The operator opens a gas cabinet's door with this handle, which hangs down at rest and turns 25° to draw the latch. All sizes are from its turning axis and the door's front face.

In front of the 3 mm door lies a plate 6 mm thick with an 8 mm bearing hole. Round the hole its face is recessed to 4.5 mm; the recess is 23 mm wide and runs from 11.5 mm above the axis to 69.5 mm below. Behind the door a 4 mm thick cam starts 3.2 mm behind the front face. Its hole is 8 mm with flats 6 mm apart, and an M3 screw with a washer must hold it on.

A key-operated M8 × 16 screw locks the handle by entering an 8.5 mm hole in the plate, 36 mm below the axis. It must end 1.6 mm from the door.

Turning takes 0.2 N·m, but the latch stops dead and people pull on. Stand out 30 mm at most. Indoors; 300 yearly.

Grip and spindle are one piece, because a joint between them would have to carry every hard pull at the latch's stop. It is milled from flat bar in 17-4PH. The spindle's end is only 5.94 mm across its flats and has an M3 thread inside, so about 1.5 mm of metal remains each side. That calls for a stronger steel than 304.

A 14 mm hub bears on the plate's recess and holds the grip 0.5 mm clear of its rim. The 7.94 mm spindle turns in the plate. Its shoulder lies 3.2 mm behind the door's front, and its flats are 3.8 mm long. The 4 mm cam thus stands 0.2 mm proud, and the screw clamps it instead of the spindle's end.

The grip is 20 × 78 mm. Over 50 mm of its length it is thinned to 6 mm from behind, to let fingertips under. A 12 mm boss in that gap gives the lock screw its full thread. The boss's face, 17.6 mm out, lets the 16 mm screw end at 1.6 mm.

The model, in CadQuery:

```python
"""Handle."""

import cadquery as cq

SHEET = 3
SPINDLE_D = 8
SPINDLE_FLATS = 6
PLATE_T = 6
PLATE_FLOOR = 4.5
HANDLE_W, HANDLE_L, HANDLE_POSTS, HANDLE_UNDER, HANDLE_FACE, HANDLE_DROP = 20, 78, PLATE_T + 0.5, 11, 17, 29
HANDLE_HUB, FINGER_ROOM, LATCH_EDGE_R = 14, 50, 2
LOCK_DROP = 36
LOCK_FACE = 17.6
LOCK_BOSS = 12
CAM_T = 4
CAM_GAP = 0.2
CAM_TAP = 7
SPINDLE_SHOULDER, SPINDLE_END = -SHEET - CAM_GAP, -SHEET - CAM_T
COARSE = {2: 0.4, 3: 0.5, 4: 0.7, 5: 0.8, 6: 1, 8: 1.25}
DRILL_POINT = 0.18  # of a 140 degree drill, in diameters


def tapped(d, depth, pitch=None):
    """A blind tapped hole up from z = 0, with its core drilling and point."""
    pitch = pitch or COARSE[d]
    core, drilled = d - pitch, depth + 2 * pitch
    return (
        cq.Workplane("XZ")
        .polyline([
            (0, 0),
            (d / 2, 0),
            (d / 2, depth),
            (core / 2, depth),
            (core / 2, drilled),
            (0.05, drilled + DRILL_POINT * core),
            (0, drilled + DRILL_POINT * core),
        ])
        .close()
        .revolve(360, (0, 0), (0, 1))
    )


def spindle_section(play, z, length):
    """The spindle with its two flats, up from z."""
    flats = cq.Workplane("XY", origin=(0, 0, z)).rect(SPINDLE_FLATS + play, 2 * SPINDLE_D).extrude(length)
    return cq.Workplane("XY", origin=(0, 0, z)).circle((SPINDLE_D + play) / 2).extrude(length).intersect(flats)


handle = (
    cq.Workplane("XY", origin=(0, -HANDLE_DROP, HANDLE_POSTS))
    .rect(HANDLE_W, HANDLE_L)
    .extrude(HANDLE_FACE - HANDLE_POSTS)
    .edges("|Z")
    .fillet(8)
    .faces(">Z")
    .edges()
    .fillet(LATCH_EDGE_R)
)

finger_room = cq.Workplane("XY", origin=(0, -(HANDLE_HUB + 1 + FINGER_ROOM) / 2, 0)).box(
    HANDLE_W, FINGER_ROOM, HANDLE_UNDER, centered=(True, True, False)
)
handle = handle.cut(finger_room)

# spindle
hub = cq.Workplane("XY", origin=(0, 0, PLATE_FLOOR)).circle(HANDLE_HUB / 2).extrude(HANDLE_POSTS - PLATE_FLOOR)
spindle = (
    cq.Workplane("XY", origin=(0, 0, SPINDLE_SHOULDER))
    .circle((SPINDLE_D - 0.06) / 2)
    .extrude(PLATE_FLOOR - SPINDLE_SHOULDER)
)
handle = (
    handle.union(hub)
    .union(spindle)
    .union(spindle_section(-0.06, SPINDLE_END, SPINDLE_SHOULDER - SPINDLE_END))
    .cut(tapped(3, CAM_TAP).translate((0, 0, SPINDLE_END)))
)

lock_boss = (
    cq.Workplane("XY", origin=(0, -LOCK_DROP, HANDLE_POSTS))
    .circle(LOCK_BOSS / 2)
    .extrude(LOCK_FACE - HANDLE_POSTS)
)
handle = (
    handle.union(lock_boss)
    .faces(">Z")
    .workplane(origin=(0, -LOCK_DROP, LOCK_FACE))
    .hole(8)  # M8
)

result = handle
```
